Needed: the piece that grips behind a busway flange when an M6 x 1 screw is tightened from the front, 6,000 a year.

Measure from the screw's axis, and from the flange's hidden face. The flange edge is 17.5 mm from the axis and the duct's side wall 30 mm. On the opposite side a fixed foot reaches 21.5 mm from the axis; its bearing face lies 3.5 mm forward of the flange's hidden face.

Run down, the piece must turn with the screw through 90 degrees, from lying clear along the flange to gripping across it. The drag of a nylon patch on the screw's thread turns it. One fixed tab stops it at both ends, with its faces 10 and 10.3 mm from the axis.

The screw is tightened to 2 Nm, about 1,670 N. At least 160 N must reach the flange. It works indoors.

The piece is a short lever: the screw pulls in the middle, the toe presses on the flange and a heel on the foot. I make it from 6 mm S235 plate, laser-cut, drilled, tapped M6 and zinc-plated.

The toe is 27 mm long, so it laps the flange by 9.5 mm. With 4 mm corner radii it sweeps about 28 mm, clear of the duct wall. The 20 mm width suits the tab in both positions.

The heel is the 3 mm head of a rivet in a 5.1 mm hole, 14 mm from the screw. It brings the toe to 0.5 mm forward of the flange's hidden face, so the toe always meets the flange before the screw runs out of travel.

Depending on where the toe bears, the flange gets 570 to 740 N. That leaves out the patch's drag. 160 N at the toe's tip takes 470 N in the screw, or 0.56 Nm, so at most 1.4 Nm may go in drag. A stock M6 patch may drag up to 3 Nm when new, which would leave nothing for the flange, so the screws must be ordered with a patch that drags 1.4 Nm at most. The worst bending is 570 x 27 = 15.4 Nm. Across the tapped hole, 14 x 6 mm remains, which gives 183 MPa, below the 235 MPa yield.

The model, in build123d:

```python
"""Clamp dog. Run down, it turns with its screw as far as the fixed tab; drawn up, it rocks on its heel and nips the flange.
The origin is on the screw's axis, at the rear face: 5.5 behind the flange's hidden face when the dog is drawn up level.
x points along the toe, z to the front."""

from build123d import *

DOG_T = 6
DOG_W = 20
DOG_TOE = 27
DOG_HEEL = 21.5
HEEL_AT = 14
RIVET_HOLE = 5.1

with BuildPart() as p:
    with BuildSketch():
        with Locations(((DOG_TOE - DOG_HEEL) / 2, 0)):
            RectangleRounded(DOG_TOE + DOG_HEEL, DOG_W, 4)
        Circle(3, mode=Mode.SUBTRACT)
        with Locations((-HEEL_AT, 0)):
            Circle(RIVET_HOLE / 2, mode=Mode.SUBTRACT)
    extrude(amount=DOG_T)

result = p.part
```
